We need the duct and motor mount of a 60 mm axial fan, 200,000 a year. Datum: axis, outlet face z = 0.

- Mounting: 60 square, four 4.3 holes on a 50 square; height up to 42.
- Rotor: 56.2 across, five blades from z = 12 to 33, hub 35, 12,000 rpm.
- Brass bearing tube: 10 across from z = 3, with a knurled 11 mm foot up to z = 8 and a groove round the foot.
- Circuit board: 32 across, underside at z = 9, parts below it, edge notch of radius 1.2 at (-16.3, 0).
- Shaft clip: 4.5 across at z = 2.5, pushed on sideways from 3.7 off centre.
- Four 1.2 mm leads leave at 55°; two more pass the inlet flange at 125°.
- A latch arm beside the fan must stop at x = -27, y = -28, with 18 mm free for a finger about z = 17.8.
- Housing ribs, 2.2 wide at the top and 3 wide at the outlet flange, pass that flange at x = ±10 (-y) and 11.5 (+y), and reach 0.1 over its edge.
- Label: 16 across, 0.1 thick, sunk into the outlet face over the clip.

Air is 40 °C, plastic V-0.

The duct must stay round close to the blade tips, so I use PBT-GF30 V0, moulded round the bearing tube. Two slides form the waist between the 3.5 mm flanges.

The frame is 38 mm high. Its bore opens from 57.1 to 57.9 mm as draft, leaving 0.6 to 0.8 mm at the tips, and the inlet flares into the corners.

Four struts, 7 mm high, stay 5 mm below the blades. Five blades never all cross four struts at once. One strut is wider and has a channel for the leads, with two keepers and a pair of nibs that grip them.

The motor base is a shallow cup. Its 15 mm socket closes over the tube's foot and fills the groove, and also carries the board; a rib enters the board's notch. A 12.4 mm recess gives the clip room to slide on.

Two lugs stop the latch, 18 mm apart. Notches, 1 mm deep, clear the housing's ribs. To make the fan seat one way only, they need longer ribs than the brief's: those reach just 0.1 mm over the flange's edge, less than the moulding tolerance, so a fan turned half round could be forced in. I therefore ask the housing's designer for ribs that reach 0.5 mm over the edge at the outlet flange, no wider there than 3 mm, and unchanged above it. A fan turned half round is then 1 mm too big to pass between the ribs of the two sides; the right way round, each rib has 0.5 mm free before it in its notch.

CAD program (CadQuery, mm):

```python
"""Fan frame."""

import cadquery as cq
from math import radians, tan

DRAFT = 0.6
PAD_T = 1.5
SQUEEZE = 0.3
PAD_SINK = 0.5
PINCH = 1.05
FLOOR = 1.5
BACKS = [(-10, -1), (10, -1), (11.5, 1)]
BACK_W = 2.2
GRIP_Z = 20
FAN, FAN_H, HOLE_PITCH, HOLE_D = 60, 38, 50, 4.3
FLANGE, FAN_CORNER, DUCT_D, BORE_D, FLARE = 3.5, 4, 59.8, 57.1, 2
BASE_T, RIM_H, RIM_T, SOCKET_D, CLIP_ROOM_D = 1.8, 10.5, 1.2, 15, 12.4
STRUTS, STRUT_W, STRUT_H, STRUT_LEAN = 4, 2.2, 7, 86
LEAD_ANGLE, CHANNEL_W, CHANNEL_H, CHANNEL_FROM, NOTCH_ANGLE, NOTCH_FROM = 55, 3.2, 5.5, 11.5, 125, 32
KEEPERS, KEEPER_L, KEEPER_W, KEEPER_T, NIB_AT = [(20.5, 1), (25, -1)], 2.5, 1.9, 1.2, 29  # radius and side
STOP_X, STOP_Y, STOP_T, STOP_L, STOP_GAP = -27, -28, 1.2, 20, 18
LABEL_D = 16
LABEL_SINK = 0.2
HUB_D = 35
TUBE_Z = 3
TUBE_L = 24
TUBE_D = 10
FOOT_D = 11
FOOT_H = 5
FOOT_GROOVE = 1.5
CHAMFER = 0.2
INDEX_R = 1
FAN_Z = FLOOR - PAD_SINK + PAD_T - SQUEEZE
BOARD_Z = TUBE_Z + FOOT_H + 1
INDEX_AT = (-HUB_D / 2 + RIM_T, 0)
SLOPE = tan(radians(DRAFT))
ON_BASE = (True, True, False)


def turned(body, angle):
    """A body drawn along +x, turned about the fan's axis."""
    return body.rotate((0, 0, 0), (0, 0, 1), angle)


def flared_block(plane, origin, width, height, length):
    """A block that widens by the draft on all four sides."""
    grow = 2 * length * SLOPE
    return (
        cq.Workplane(plane, origin=origin)
        .rect(width, height)
        .workplane(offset=length)
        .rect(width + grow, height + grow)
        .loft(ruled=True)
    )


def trapezoid_bar(width, height, lean, start, length):
    """A bar along +x, standing on z = 0, with leaning sides."""
    inset = height / tan(radians(lean))
    return (
        cq.Workplane("YZ", origin=(start, 0, 0))
        .polyline([
            (-width / 2, 0),
            (width / 2, 0),
            (width / 2 - inset, height),
            (-width / 2 + inset, height),
        ])
        .close()
        .extrude(length)
    )


def frame_waist():
    """What lies between the flanges, outside the duct, drafted toward both sides."""
    low, high, grow = FLANGE, FAN_H - FLANGE, FAN * SLOPE
    waist = (
        cq.Workplane("XZ")
        .polyline([
            (0, low),
            (FAN, low - grow),
            (FAN, high + grow),
            (0, high),
            (-FAN, high + grow),
            (-FAN, low - grow),
        ])
        .close()
        .extrude(FAN, both=True)
    )
    return waist.cut(cq.Workplane("XY").circle(DUCT_D / 2).extrude(FAN_H))


def keepers():
    return [(along, side * (CHANNEL_W - KEEPER_W) / 2) for along, side in KEEPERS]


def lead_channel():
    """The leads are tucked behind two keepers, and two nibs at the mouth grip them against a pull."""
    channel = trapezoid_bar(CHANNEL_W, CHANNEL_H, 88, CHANNEL_FROM, FAN / 2)
    channel = channel.cut(
        cq.Workplane("XY").pushPoints(keepers()).rect(KEEPER_L, KEEPER_W).extrude(CHANNEL_H)
    )
    nib_r = CHANNEL_W / 2 - PINCH
    for side in (-1, 1):
        channel = channel.cut(
            cq.Solid.makeCone(
                nib_r, nib_r + CHANNEL_H * SLOPE, CHANNEL_H, cq.Vector(NIB_AT, side * CHANNEL_W / 2, 0)
            )
        )
    return turned(channel, LEAD_ANGLE)


def key_notches():
    # Notches in the lower flange, 1 deep, clear the housing's ribs, which are to reach 0.5 over its edge, so that the fan seats one way only
    return (
        cq.Workplane("XY")
        .pushPoints([(x, side * FAN / 2) for x, side in BACKS])
        .box(BACK_W + 1.5, 2, FLANGE + 0.5, centered=ON_BASE)
    )


def tube_outside():
    foot = cq.Workplane("XY").circle(FOOT_D / 2).extrude(FOOT_H)  # knurled
    groove = (
        cq.Workplane("XY", origin=(0, 0, (FOOT_H - FOOT_GROOVE) / 2))
        .circle(FOOT_D / 2)
        .extrude(FOOT_GROOVE)
    )
    tube = cq.Workplane("XY").circle(TUBE_D / 2).extrude(TUBE_L).faces(">Z").edges().chamfer(CHAMFER)
    return foot.cut(groove).union(tube)


frame = (
    cq.Workplane("XY")
    .box(FAN, FAN, FAN_H, centered=ON_BASE)
    .edges("|Z")
    .fillet(FAN_CORNER)
    .faces(">Z")
    .workplane()
    .rect(HOLE_PITCH, HOLE_PITCH, forConstruction=True)
    .vertices()
    .hole(HOLE_D)
)
frame = frame.cut(frame_waist()).cut(key_notches())

# Two lugs stop the latch arm, and leave the finger room between them
lug = (FAN_H - STOP_GAP - FLANGE) / 2
for side in (-1, 1):
    lug_z = GRIP_Z - FAN_Z + side * (STOP_GAP + lug) / 2
    frame = frame.union(flared_block("YZ", (STOP_X, STOP_Y, lug_z), STOP_T, lug, STOP_L))

top = BORE_D / 2 + FAN_H * SLOPE
frame = frame.cut(cq.Solid.makeCone(BORE_D / 2, top, FAN_H))
flare = (  # the inlet flares into the corners
    cq.Workplane("XY", origin=(0, 0, FAN_H - FLARE))
    .box(FAN - 2, FAN - 2, FLARE, centered=ON_BASE)
    .intersect(
        cq.Workplane(
            obj=cq.Solid.makeCone(BORE_D / 2, BORE_D / 2 + FLARE, FLARE, cq.Vector(0, 0, FAN_H - FLARE))
        )
    )
)
frame = frame.cut(flare)

# Struts and motor base
for k in range(STRUTS):
    strut = trapezoid_bar(
        STRUT_W if k else CHANNEL_W + 2.8,
        STRUT_H,
        STRUT_LEAN,
        HUB_D / 2 - 1,
        top + 0.5 - (HUB_D / 2 - 1),
    )
    frame = frame.union(turned(strut, LEAD_ANGLE + k * 360 / STRUTS))
frame = frame.union(cq.Workplane(obj=cq.Solid.makeCone(HUB_D / 2, HUB_D / 2 - RIM_H * SLOPE, RIM_H)))
recess_r, recess_h = HUB_D / 2 - RIM_T, RIM_H - BASE_T
frame = frame.cut(
    cq.Solid.makeCone(recess_r - recess_h * SLOPE, recess_r, recess_h, cq.Vector(0, 0, BASE_T))
)
# a rib in the board's notch turns its leads to the channel
index_rib = cq.Solid.makeCone(INDEX_R + RIM_H * SLOPE, INDEX_R, RIM_H, cq.Vector(*INDEX_AT, 0))
frame = frame.union(cq.Workplane(obj=index_rib))
socket = cq.Solid.makeCone(SOCKET_D / 2, SOCKET_D / 2 - BOARD_Z * SLOPE, BOARD_Z)
frame = frame.union(cq.Workplane(obj=socket))
frame = frame.cut(tube_outside().translate((0, 0, TUBE_Z)))
frame = frame.cut(cq.Workplane("XY").circle(CLIP_ROOM_D / 2).extrude(TUBE_Z))
frame = frame.cut(cq.Workplane("XY").circle(LABEL_D / 2 + 0.3).extrude(LABEL_SINK))

# Channel for the fan's four leads, with a window over each keeper, and a notch for the two that pass the inlet flange
frame = frame.cut(lead_channel())
for x, y in keepers():
    window = flared_block("XY", (x, y, KEEPER_T), KEEPER_L, KEEPER_W, STRUT_H)
    frame = frame.cut(turned(window, LEAD_ANGLE))
notch = cq.Workplane("XY", origin=(NOTCH_FROM, 0, FAN_H - FLANGE)).box(
    FAN / 4, CHANNEL_W, FLANGE, centered=(False, True, False)
)
frame = frame.cut(turned(notch, NOTCH_ANGLE))

result = frame
```
